A controller's flange must seal against a painted steel panel, IP65 from the front, at 5,000 units a year.

Datum: body centre, on the back of the flange. The flange has a groove 5.2 mm deep. Its outer wall is 192.6 x 147.6 mm with R5 corners. Its inner wall is the controller's body, 184 x 139 mm with R3.5 corners; at each corner the body is 0.75 mm thicker, for 20 mm along the long sides and 34 mm along the short ones. The panel's cut-out is 186 x 141 mm with sharp corners.

Four clamps pull the flange on with at most 170 N each, until its rim stands on the panel. The gasket must stay in its groove while the unit is handled and pushed through the hole.

The clamps decide the material. Together they give 680 N over the 2,200 mm² or so of gasket that bears on the panel, or 0.31 MPa. Solid rubber with a modulus of 2 MPa would need over 0.6 MPa for a third of squeeze, so the rim would never reach the panel. Closed-cell sponge yields at far less and does not soak up water.

It is blown and cured in a compression mould as one ring, without a joint. The ring is 7.6 mm deep and stands 2.4 mm out of the groove, which gives 32% squeeze when the rim lands.

It is 0.2 mm oversize on each side, so it grips the groove without glue. The inside follows the thicker body corners, and the outer corners fill the groove's R5, so sponge still covers the panel beyond a sharp cut-out corner. The sealing nose has 0.8 mm rounds; the mould's flash lies at the foot.

CAD program (CadQuery, mm):

```python
"""Panel gasket. Z = 0 is the groove's floor, 5.2 mm into the flange from the brief's datum; the sealing nose points to -Z."""

import cadquery as cq

BODY_W = 184
BODY_H = 139
BODY_R = 3.5
GROOVE_W, GROOVE_R, GROOVE_DEPTH, GASKET_PROUD, GASKET_GRIP, GASKET_ROUND = 4.3, 5, 5.2, 2.4, 0.2, 0.8
PAD_W = 20
PAD_H = 34
CENTRING = 0.75
PAD_X = BODY_W / 2 + CENTRING
PAD_Y = (BODY_H - PAD_H) / 2 + CENTRING


def body_outline(height, grow=0):
    return (
        cq.Workplane("XY")
        .rect(BODY_W + 2 * grow, BODY_H + 2 * grow)
        .extrude(height)
        .edges("|Z")
        .fillet(BODY_R + grow)
    )


def corner_outlines(height, grow=0):
    return (
        cq.Workplane("XY")
        .rarray(2 * PAD_X - PAD_W, 2 * PAD_Y, 2, 2)
        .rect(PAD_W + 2 * grow, PAD_H + 2 * grow)
        .extrude(height)
        .edges("|Z")
        .fillet(BODY_R + grow)
    )


def groove_outline(height, grow=0):
    """Its tight corners keep the gasket on the panel round a square-cornered cut-out."""
    return (
        cq.Workplane("XY")
        .rect(BODY_W + 2 * (GROOVE_W + grow), BODY_H + 2 * (GROOVE_W + grow))
        .extrude(height)
        .edges("|Z")
        .fillet(GROOVE_R + grow)
    )


# tight in its groove; the panel squeezes it by a third, flush with the rim
height = -GROOVE_DEPTH - GASKET_PROUD
opening = body_outline(height, -GASKET_GRIP).union(corner_outlines(height, -GASKET_GRIP))
gasket = (
    groove_outline(height, GASKET_GRIP)
    .cut(opening)
    .faces("<Z")
    .edges()
    .fillet(GASKET_ROUND)
)

result = gasket
```
